Three motor leads leave an aluminium housing through a window, and its edge must not cut them. Datum: the housing's flat top, z = 0, plus outward.
- Window: a slot with round ends, 13 x 5.6 overall, through metal 7.5 to 8 thick; its top edge has a 0.3 chamfer.
- Leads: 1.8 mm each, side by side at a pitch of 4. They are already in the window when this part is fitted, and it slides down them.
- The leads must be free to move lengthwise.
- Room outside: an opening 15.2 long, with a wall 3.5 from the window's middle line. Room inside: down to z = -9, where two of these leads bend away to the sides.
- It has to stay put without a tool or glue.
- Heat from the winding: well over 100 °C, with traces of varnish and grease.
- 12,000 a year.

Nitrile would harden near the winding, so this is fluoro rubber, pressed in a simple two-part mould.

The body is 13.4 x 6.0, which is 0.4 over the window each way. That squeeze holds it. It is 8 long, so it covers the metal's whole edge and still stops 1 mm short of the leads inside. A 0.5 chamfer at the bottom helps it start.

One slot, 10.6 x 2.6, takes all three leads. They need 9.8 x 1.8 side by side. The squeeze closes the slot by 0.4 to 0.6 each way, to about 10.0 x 2.0 at the least, so they still lie loose and can slide. Three separate holes would guide them better, but would each have to be threaded and would grip.

The flange on top is 14.6 x 6.8 and 1 thick. It stops the bush from going through and covers the window's rim, and just clears the opening and the wall.

CAD program (FreeCAD, mm):

```python
"""Lead bush. Lines the frame's window. It slides down the three phase leads, which lie loose in its slot; z = 0 under the flange."""

import FreeCAD as App
import Part
from FreeCAD import Vector

LEAD_IN = 0.5
WINDOW = (13, 5.6)
BUSH_LENGTH, BUSH_FLANGE, BUSH_GRIP, BUSH_SLOT = 8, (14.6, 6.8, 1), 0.4, (10.6, 2.6)


def slot(length, width, z, height):
    """An upright solid with round ends, centred on the z axis, from z up."""
    x, r = (length - width) / 2, width / 2
    wire = Part.Wire([
        Part.LineSegment(Vector(-x, -r, z), Vector(x, -r, z)).toShape(),
        Part.Arc(Vector(x, -r, z), Vector(x + r, 0, z), Vector(x, r, z)).toShape(),
        Part.LineSegment(Vector(x, r, z), Vector(-x, r, z)).toShape(),
        Part.Arc(Vector(-x, r, z), Vector(-x - r, 0, z), Vector(-x, -r, z)).toShape(),
    ])
    return Part.Face(wire).extrude(Vector(0, 0, height))


def edges_at(shape, z):
    """The edges that lie flat at a height."""
    return [e for e in shape.Edges if abs(e.BoundBox.ZMin - z) < 0.001 and abs(e.BoundBox.ZMax - z) < 0.001]


bush = slot(WINDOW[0] + BUSH_GRIP, WINDOW[1] + BUSH_GRIP, -BUSH_LENGTH, BUSH_LENGTH)
bush = bush.fuse(slot(*BUSH_FLANGE[:2], 0, BUSH_FLANGE[2])).removeSplitter()
bush = bush.cut(slot(*BUSH_SLOT, -BUSH_LENGTH - 1, 2 * BUSH_LENGTH))
bush = bush.makeChamfer(LEAD_IN, edges_at(bush, -BUSH_LENGTH))

result = bush
Part.show(result)
```
